- Fixed axle at one end of an underwater camera's tilting tube. The tube and its gearmotor turn round it.
- Datum: the tube's outer end face, inward positive.
- Two lip seals for a 10 mm shaft at 0 to 10; two bearings 10 x 19 x 5 side by side at 19 to 29. The housing's bore between them is 11 mm, opening to 16 mm from 16 on.
- The motor's 6 mm output has its tip at 29; its two flats, 3.94 mm apart, run from there to 37.8. The motor's face is at 39, and a 15.9 mm boss round the output stands out from it to 38.
- Outside, a tolerance ring for a 10 mm shaft grips it from -13.5 to -3.5 and slips at 4.5 N m. The holder's outer face is at -15.5; an M4 screw and 12 mm washer keep it on.
- When the ring slips, the shaft must be free to turn in the holder.
- 60 a year; sea water at 20 bar outside, dry inside.

One 10 mm diameter suits seals, bearings and tolerance ring, so the shaft is nearly plain and easily turned from 316. The only step is a 12.5 mm collar from 16.5 to 19, which the bearings are pressed against. It turns freely in the 16 mm recess. The sea pushes the shaft inward with 2 MPa x 79 mm² = 157 N, and the collar passes this to the bearings.

The motor drives through a closed pocket in the inner end, 4 x 7.4 mm and 9 deep. Its long sides bear on the flats with 0.06 mm of play. The pocket is longer than the motor's shaft is thick, because a milling cutter leaves round corners. The shaft ends at 37.5, 0.5 mm short of the boss on the motor's face.

The outer end stands 0.1 mm past the holder. The washer therefore clamps on the shaft and not on the holder, so the shaft can still slip. The M4 thread is 10.5 mm deep. In torsion the weakest section is at the pocket, where 1.3 mm of wall is left: about 4,500 / (2 x 48 x 1.3) = 36 MPa of shear, which 316 bears easily. A slim cone at the outer end leads the seals on.

The part in CadQuery (millimetres):

```python
"""Tilt shaft."""

import cadquery as cq

PITCH = {2.5: 0.45, 3: 0.5, 4: 0.7, 5: 0.8, 6: 1.0, 8: 1.25, 10: 1.5}
journal_press = 0.006
end_float = 0.1
seal_lead, seal_lead_l = 0.8, 2.2  # the 20 degree cone that an O-ring or a seal's lip meets first: on the radius, and its length
sheet = 15
B6800 = (10, 19, 5)  # bore, outside, width; open bearings of clearance C3
tilt_l = 140
tilt_wall = (29, 39)
tilt_bearing_z, tilt_shaft_thread = 19, 10.5
tang_w, tang_seat, tang_depth = 4, 7.4, 9  # the pocket for the motor's shaft
bracket_x = tilt_l / 2 + 0.5


def tapped(body, size, depth):
    """A blind tapped hole in the lower end of the body, on the axis."""
    return (
        body.faces("<Z").workplane().hole(size, depth)
        .faces("<Z").workplane().hole(round(size - PITCH[size], 2), depth + 2 * PITCH[size])
    )


tilt_journal = B6800[0] + journal_press
key_z = -(bracket_x - tilt_l / 2) - sheet  # the holder's outer face
tilt_shaft_end = tilt_wall[1] - 1.5
tang_z = tilt_shaft_end - tang_depth
tilt_shaft_start = key_z - end_float

start = tilt_shaft_start
r = tilt_journal / 2
shaft = (
    cq.Workplane("XZ")
    .polyline([
        (0, start),
        (r - seal_lead, start),
        (r, start + seal_lead_l),
        (r, tilt_bearing_z - 2.5),
        (12.5 / 2, tilt_bearing_z - 2.5),
        (12.5 / 2, tilt_bearing_z),
        (r, tilt_bearing_z),
        (r, tilt_shaft_end - 0.4),
        (r - 0.4, tilt_shaft_end),
        (0, tilt_shaft_end),
    ])
    .close()
    .revolve(360, (0, 0), (0, 1))
)
tang = (
    cq.Workplane("XY", origin=(0, 0, tang_z))
    .rect(tang_w, tang_seat)
    .extrude(tang_depth)
    .edges("|Z")
    .fillet(1.6)
)
shaft = tapped(shaft.cut(tang), 4, tilt_shaft_thread)

result = shaft
```
